- Keeps two opposed racks in step, so that a gripper's jaws stay centred.
- Datum: floor of its pocket, on the upright axis.
- Shaft: a fixed, hardened 4 mm needle.
- Racks: module 0.8, 20° teeth, pitch lines 8.8 mm either side of the axis, centred 5 mm above the floor. Their teeth are 8.5 mm wide at the tips.
- Pocket: 20 mm across; a cap closes it 14 mm above the floor.
- Motion: 130° to and fro, up to 19 rad/s, or 45 rad/s where the gripper's air has no outside throttle, 100 cycles a minute.
- Load: normally slight; at worst 220 N passed from one rack to the other.
- Greased, dry.
- 1,500 a year.

Pitch lines 17.6 mm apart at module 0.8 give 22 teeth. They are hobbed in turned C45, then hardened against wear, because the teeth work to and fro over the same 130° all the time.

The 9 mm face covers the racks' teeth at their tips. At the worst load, bending is 220 / (9 x 0.8 x 0.33) = 93 MPa, low for hardened steel.

The pinion runs straight on the needle, with its bore ground to 4.04 mm. A narrow gear on a thin pin would tip, so an 8 mm hub carries the bore on to a length of 13.8 mm. That fills the pocket's height but for 0.2 mm in all. The teeth start 0.4 mm above the hub's foot, so only the small hub face rubs on the floor. A 1 mm fillet joins hub and gear.

The model, in CadQuery:

```python
"""Pinion."""

from math import acos, cos, pi, radians, sin, tan
import cadquery as cq

BREAK = 0.3  # lead-ins and broken edges
MODULE, TEETH, PRESSURE, BACKLASH = 0.8, 22, 20, 0.04
PITCH_R, TOOTH_PITCH = MODULE * TEETH / 2, pi * MODULE
PINION_FACE = 9
PINION_L = 13.8
PINION_FOOT = 0.4
PINION_BORE = 4.04
HUB_D, HUB_R = 8, 1
SIDES = (-1, 1)


def flank_point(r, side):
    """The involute at radius r, on one side of the tooth that lies on +X."""
    pressure = radians(PRESSURE)
    roll = acos(min(1, PITCH_R * cos(pressure) / r))
    angle = (TOOTH_PITCH / 2 - BACKLASH) / (2 * PITCH_R) + tan(pressure) - pressure - tan(roll) + roll
    return r * cos(angle), side * r * sin(angle)


root, base, tip = PITCH_R - 1.25 * MODULE, PITCH_R * cos(radians(PRESSURE)), PITCH_R + MODULE
flanks = [[flank_point(base + (tip - base) * k / 4, s) for k in range(5)] for s in SIDES]
tooth = (
    cq.Workplane("XY", origin=(0, 0, PINION_FOOT))
    .moveTo(*flank_point(root - MODULE, -1))
    .lineTo(*flanks[0][0])
    .spline(flanks[0][1:], includeCurrent=True)
    .threePointArc((tip, 0), flanks[1][-1])
    .spline(flanks[1][-2::-1], includeCurrent=True)
    .lineTo(*flank_point(root - MODULE, 1))
    .close()
    .extrude(PINION_FACE)
)

gear = cq.Workplane("XY", origin=(0, 0, PINION_FOOT)).circle(root).extrude(PINION_FACE)
for k in range(TEETH):
    gear = gear.union(tooth.rotate((0, 0, 0), (0, 0, 1), 360 * k / TEETH))

pinion = (
    cq.Workplane("XY")
    .circle(HUB_D / 2)
    .extrude(PINION_L)
    .faces(">Z")
    .edges()
    .chamfer(BREAK)
    .union(gear)
)
pinion = pinion.edges(
    cq.selectors.NearestToPointSelector((0, 0, PINION_FOOT + PINION_FACE))
).fillet(HUB_R)
pinion = pinion.faces(">Z").workplane().hole(PINION_BORE)
pinion = (
    pinion.faces("<Z or >Z")
    .edges("%CIRCLE")
    .edges(cq.selectors.RadiusNthSelector(0))
    .chamfer(BREAK)
)

result = pinion
```
